In a cleaning robot the suction fan blows its exhaust out through slots in the front cover. This part joins the hose to those slots, slows the air and keeps it away from the electronics around it. The datum is the hose's axis where it crosses the front face of a 3 mm steel bracket.

1. The bracket has a 28 mm hole on the axis and two M4 screw holes 32 mm to each side.
2. Behind the bracket comes a hose with a 25 mm bore, whose cuff, 23.75 mm inside when free, stretches over what it is pushed on and is held by a band clip.
3. The cover's inner face lies 39 mm ahead on the axis, and its top leans back by 12 degrees. It carries foam 5 mm thick round the slots, which fill 74 × 36 mm about the axis.
4. The cover is taken off forward for service, and must seal again each time.
5. 1,000 a year are needed.

I make a shallow box, open toward the cover, with a spigot on its back. It is one injection moulding in ABS, drawn along the hose's axis, so box, spigot and screw holes need no side cores.

The box is 88 × 44 mm inside, which surrounds the slots. Its section is nearly 12 times that of the spigot's bore, so the air slows before it leaves. Walls are 2 mm, and the sides open by 1.5 degrees toward the cover for draft.

The rim is cut to the cover's lean and stops 3.3 mm short of it. The 5 mm foam is squeezed by a third all round, and the cover only has to be pushed on.

The spigot is 20 mm long and about 25 mm across, with a tapered tip to start the cuff. The bracket takes 3 mm of it, and 17 are left for the hose. Two 4.5 mm holes in the floor take the screws, reached from the front.

CAD program (CadQuery, mm):

```python
"""Muffler. Screwed to its bracket behind the slots in the cover, it slows the exhaust and shuts it off from the electrics.

The origin is the robot's, on the floor under the middle of its base; the front is -x, and z points up.
The brief's datum lies at x = -194, y = 0, z = 452. MIDDLE is the cover's outside, in rows of height, length, width and corner radius.
"""

import cadquery as cq

SIDES = (-1, 1)
CLEAR = {3: 3.4, 4: 4.5, 5: 5.5, 6: 6.6, 8: 9, 10: 10.5}  # clearance holes for screws
WALL = 3
ROOT_R = 0.75
MIDDLE = ((208, 556, 516, 153), (350, 512, 476, 142), (497, 452, 422, 130))
SLOT_REAR = 208
NECK_Z = MIDDLE[-1][0]
EXHAUST_Z = 452
HOSE_BORE = 25


def plan(skin, z, inset=0):
    """Length, width and corner radius of a tier at height z, so far inside its skin."""
    sizes = [0, 0, 0]
    for row in skin:
        share = 1
        for other in skin:
            share *= 1 if other is row else (z - other[0]) / (row[0] - other[0])
        sizes = [s + share * v for s, v in zip(sizes, row[1:])]
    return sizes[0] - 2 * inset, sizes[1] - 2 * inset, sizes[2] - inset


def tier(skin, z0, z1, inset=0):
    """The solid within a tier's skin from z0 to z1."""
    wires = []
    for k in range(len(skin)):
        z = z0 + k / (len(skin) - 1) * (z1 - z0)
        length, width, radius = plan(skin, z, inset)
        outline = (
            cq.Workplane("XY", origin=(0, 0, z))
            .rect(length - 2 * radius, width - 2 * radius)
            .offset2D(radius)
        )
        wires.append(outline.val())
    return cq.Workplane(obj=cq.Solid.makeLoft(wires, len(skin) == 2))


MUFFLER_X, MUFFLER, MUFFLER_WALL, MUFFLER_SPIGOT = -196, (88, 44), 2, 20
MUFFLER_RIM = WALL + 3.3
MUFFLER_SCREWS = [(side * 32, EXHAUST_Z) for side in SIDES]


def muffler_room(grow=0, reach=60):
    plane = cq.Plane(origin=(MUFFLER_X + grow, 0, EXHAUST_Z), xDir=(0, -1, 0), normal=(-1, 0, 0))
    return (
        cq.Workplane(plane)
        .sketch()
        .rect(MUFFLER[0] + 2 * grow, MUFFLER[1] + 2 * grow)
        .vertices()
        .fillet(8 + grow)
        .finalize()
        .extrude(reach + grow, taper=-1.5)
    )


r, root, tip = HOSE_BORE / 2, MUFFLER_WALL, MUFFLER_WALL + MUFFLER_SPIGOT

body = muffler_room(MUFFLER_WALL).cut(muffler_room(reach=65))
body = body.faces(">X[-2]").edges().fillet(MUFFLER_WALL / 2)
body = body.faces(">X").edges().fillet(1.5 * MUFFLER_WALL)
body = body.intersect(tier(MIDDLE, SLOT_REAR, NECK_Z, MUFFLER_RIM))

screws = (
    cq.Workplane("YZ", origin=(MUFFLER_X, 0, 0))
    .pushPoints(MUFFLER_SCREWS)
    .circle(CLEAR[4] / 2)
    .extrude(MUFFLER_WALL)
)

# the spigot and its bore, as (distance along x, radius)
axis = cq.Workplane("XY", origin=(MUFFLER_X, 0, EXHAUST_Z))
spigot = (
    axis.polyline([
        (root - 1, 0), (root - 1, r + 2), (root, r + 2), (root, r + 0.2),
        (tip - 4, r - 0.1), (tip, r - 1.2), (tip, 0),
    ])
    .close()
    .revolve(360, (0, 0, 0), (1, 0, 0))
    .edges(cq.selectors.RadiusNthSelector(2))
    .fillet(ROOT_R)
)
bore = (
    cq.Workplane("XY", origin=(MUFFLER_X, 0, EXHAUST_Z))
    .polyline([(0, 0), (0, r - 1.9), (tip, r - 2.3), (tip, 0)])
    .close()
    .revolve(360, (0, 0, 0), (1, 0, 0))
)

result = body.cut(screws).union(spigot).cut(bore)
```
